Customers take their cotton candy from a bay in a welded steel kiosk, and the bay needs a floor that catches sticky crumbs and is wiped daily. Take the bay's front left inner corner as the datum. The space runs 516.6 mm to the right and 469.1 mm back, and the floor's underside lies 690 mm above the ground. The walls in front and behind are 1.9 mm steel sheets, which can be cut to suit; the side walls are steel too and stay whole. The kiosk's steelwork is welded, then coated as one. Nothing stands on the floor, so it carries no more than a dropped 100 g portion and a cleaning hand. 300 a year.

With so little load, a flat sheet welded at the front, the rear and the right is enough: DC01, 1.52 mm, laser cut, with no folds to trap sugar.

The blank fills the space, 516.6 × 469.1 mm. What it lacks is a way to sit at the right height while it is welded. So the front and rear edges each carry two tabs, 20 mm wide, centred 118 and 408 mm from the left wall. They enter slots in the neighbouring sheets and set the floor without a fixture. Each tab is 1.9 mm long, as thick as the sheet that it enters, so it ends flush and can be plug welded from outside. The side edges stay plain, because those walls have no slots. Powder coating follows once the cabinet is welded.

The left edge only butts against its wall, and left bare, that 469 mm joint would let sticky crumbs work down it. So it is sealed from above with a 5 mm bead of food-grade silicone, which also closes any gap left between the welds on the other edges. The bead is laid after coating, because powder doesn't hold on silicone.

The model, in build123d:

```python
"""Bay floor, drawn in the kiosk's coordinates: the bay's front left inner corner lies at x = 841.9, y = 41.9, and z = 0 is the floor's underside."""

from build123d import *

SKIN = 1.52
PLATE = 1.9
WIDTH = 1360
FRONT_Y = 40
WALL_X, BACK_Y = 840, 511  # far face of the bay's left wall, near face of its back wall
INNER_Y = FRONT_Y + PLATE
TAB_W = 20
BAY_TABS = (960, 1250)


def level(z):
    return Plane.XY.offset(z)


def patch(plane, u0, u1, v0, v1, r=0):
    with BuildSketch(plane) as sketch:
        with Locations(((u0 + u1) / 2, (v0 + v1) / 2)):
            RectangleRounded(u1 - u0, v1 - v0, r) if r else Rectangle(u1 - u0, v1 - v0)
    return sketch.sketch


def block(x0, x1, y0, y1, z0, z1, r=0, mode=Mode.ADD):
    extrude(patch(level(z0), x0, x1, y0, y1, r), z1 - z0, mode=mode)


def shelf_tabs(places, z, t):
    for x in places:
        block(x - TAB_W / 2, x + TAB_W / 2, FRONT_Y, BACK_Y + PLATE, z, z + t)


with BuildPart() as part:
    block(WALL_X + PLATE, WIDTH - SKIN, INNER_Y, BACK_Y, 0, SKIN)  # the left edge is sealed with silicone after coating
    shelf_tabs(BAY_TABS, 0, SKIN)

result = part.part
```
